This part passes a servo's torque, 10.6 N m at its peak, to the gear that swings a robot's arm at up to 80° a second. The gear has 64 teeth of module 1 at 20°, is 8 mm wide, from z = 0 to z = 8, and turns on an axis 48 mm away; the servo's horn, whose face is z = 0, has a centring bore of 8 mm, 2 deep, and eight M2.5 threads 5 deep, evenly spaced on a 22 mm circle. A fixed plate lies at z = 10, and from it a pin with an 8 mm journal reaches down from z = 7.2 to z = 2 on the servo's axis, to take the tooth force through a 688 ball bearing (8 × 16 × 5 mm), since the servo shouldn't carry it; 100 a year, greased, indoors.

Centres of 48 mm and a 64-tooth gear leave 32 teeth. At the peak the tooth force is 10.6 N m / 0.016 m = 663 N. On an 8 mm face that bends the teeth at about 663 / (8 × 0.365) = 227 MPa, which C45 carries and aluminium wouldn't for long.

The bearing sits inside the pinion, right in the plane of the teeth. Its seat is bored to 15.99 for a press fit, starts at z = 2, and has a 13 mm relief so that only the outer ring touches. Below, a 7.96 mm spigot centres the piece in the horn.

Four 2.7 mm holes fit between the seat and the tooth roots, leaving about 1.6 mm inside and 2.4 mm outside. Button heads on top end at z = 9.4, clear of the plate.

The blank is turned and bored, drilled in a jig, hobbed and blackened.

The model, in build123d:

```python
"""Swing pinion."""

import math
from build123d import *

CLEAR = {2: 2.2, 2.5: 2.7, 3: 3.4, 4: 4.5, 5: 5.5, 6: 6.6, 8: 9, 12: 13}  # clearance holes
HORN_PCD = 22
HORN_PILOT = 8
HORN_PILOT_L = 1.5
MODULE = 1
PINION_TEETH = 32
GEAR_W = 8
BACKLASH = 0.1
PINION_BEARING, PINION_SEAT, PINION_RELIEF = (8, 16, 5), 2, (13, 0.5)  # a 688 in the pinion, on a pin of the arm plate, takes the tooth force
PINION_GRIP = 0.01


def circle(diameter, count, start=0):
    return [(diameter / 2 * math.cos(a), diameter / 2 * math.sin(a)) for k in range(count) for a in [math.radians(start + 360 * k / count)]]


def turned(*outline):
    """A solid of revolution about z from its (radius, z) outline."""
    return Solid.revolve(Plane.XZ * Face(Wire.make_polygon(outline)), 360, Axis.Z)


def gear_outline(teeth):
    """Involute teeth, 20 degrees, 2.25 modules deep; one stands on +x."""
    pitch, pressure = MODULE * teeth / 2, math.radians(20)
    base, root, tip = pitch * math.cos(pressure), pitch - 1.25 * MODULE, pitch + MODULE
    involute = lambda a: math.tan(a) - a
    half = lambda r: (math.pi * MODULE / 2 - BACKLASH) / 2 / pitch + involute(pressure) - involute(math.acos(min(1, base / r)))
    at = lambda r, a: (r * math.cos(a), r * math.sin(a))
    step, edges = 2 * math.pi / teeth, []
    for k in range(teeth):
        rise, fall = ([at(r, k * step + side * half(r)) for r in (root, pitch, tip)] for side in (-1, 1))
        edges += [Edge.make_three_point_arc(*rise), Edge.make_three_point_arc(rise[2], at(tip, k * step), fall[2]), Edge.make_three_point_arc(*fall[::-1]),
                  Edge.make_three_point_arc(fall[0], at(root, (k + 0.5) * step), at(root, (k + 1) * step - half(root)))]
    return Face(Wire(edges))


HORN_HOLES = circle(HORN_PCD, 4, 45)


def horn_pilot():
    """The spigot that centres a piece in a servo's horn; it stands below z = 0."""
    r = HORN_PILOT / 2 - 0.02
    return turned((0, 0), (0, -HORN_PILOT_L), (r - 0.3, -HORN_PILOT_L), (r, 0.3 - HORN_PILOT_L), (r, 0))


r, relief = (PINION_BEARING[1] - PINION_GRIP) / 2, PINION_RELIEF[0] / 2
floor = PINION_SEAT - PINION_RELIEF[1]
with BuildPart() as part:
    extrude(gear_outline(PINION_TEETH), amount=GEAR_W, dir=(0, 0, 1))
    add(horn_pilot())
    add(turned((0, floor), (relief, floor), (relief, PINION_SEAT), (r, PINION_SEAT), (r, GEAR_W - 0.3), (r + 0.3, GEAR_W), (0, GEAR_W)), mode=Mode.SUBTRACT)  # the bearing's seat
    with Locations(*HORN_HOLES):
        Hole(CLEAR[2.5] / 2)

result = part.part
```
